- Shuts the loading end of a pin chamber in a brass lock body and gives the pin's spring its seat.
- Datum: the lowest line of the body's underside, which is rounded to a 4.95 mm radius across the chamber.
- Chamber: 3 mm, reamed, with a 90° countersink to 3.6 mm at the mouth.
- Spring: 2.8 mm across, pushing outward with less than 2 N. The pin above it ends 12.5 mm from the datum, and the spring needs 9 mm of that.
- Nothing may stand out of the underside, since the body slides into a close-fitting lock case.
- It is fitted last, through the mouth, and stays for the life of the lock.
- Two million a year, so feeding must be simple.

The spring pushes with less than 2 N, so a press fit holds without thread or glue. The closure is brass like the body, turned from rod to 3.04 mm, which is 0.04 mm tight in the reamed chamber.

It is 3 mm long and pressed in until its outer end lies 0.25 mm above the datum line. The spring's seat then lies at 3.25 mm and leaves it 9.2 mm. The sinking matters because the underside curves up by 0.24 mm at the closure's rim; a piece pressed just level with the lowest line would stand out at its sides.

Each end has a slim lead-in, 0.12 mm deep on the radius over 0.4 mm of length. The end is then 2.8 mm across and enters the 3 mm chamber by itself before the press begins. With both ends alike, it can be fed either way up.

The part in CadQuery (millimetres):

```python
"""Closure. It has a lead-in at both ends, and goes in either way up.

z = 0 is its outer end, which lies 0.25 mm above the datum once fitted; +z points into the chamber.
"""

import cadquery as cq

CHAMBER_D = 3
CLOSURE_D = CHAMBER_D + 0.04
CLOSURE_L = 3
CLOSURE_LEAD, CLOSURE_LEAD_L = 0.12, 0.4

closure = (
    cq.Workplane("XZ")
    .polyline([
        (0, 0),
        (CLOSURE_D / 2 - CLOSURE_LEAD, 0),
        (CLOSURE_D / 2, CLOSURE_LEAD_L),
        (CLOSURE_D / 2, CLOSURE_L - CLOSURE_LEAD_L),
        (CLOSURE_D / 2 - CLOSURE_LEAD, CLOSURE_L),
        (0, CLOSURE_L),
    ])
    .close()
    .revolve(360, (0, 0, 0), (0, 1, 0))
)

result = closure
```
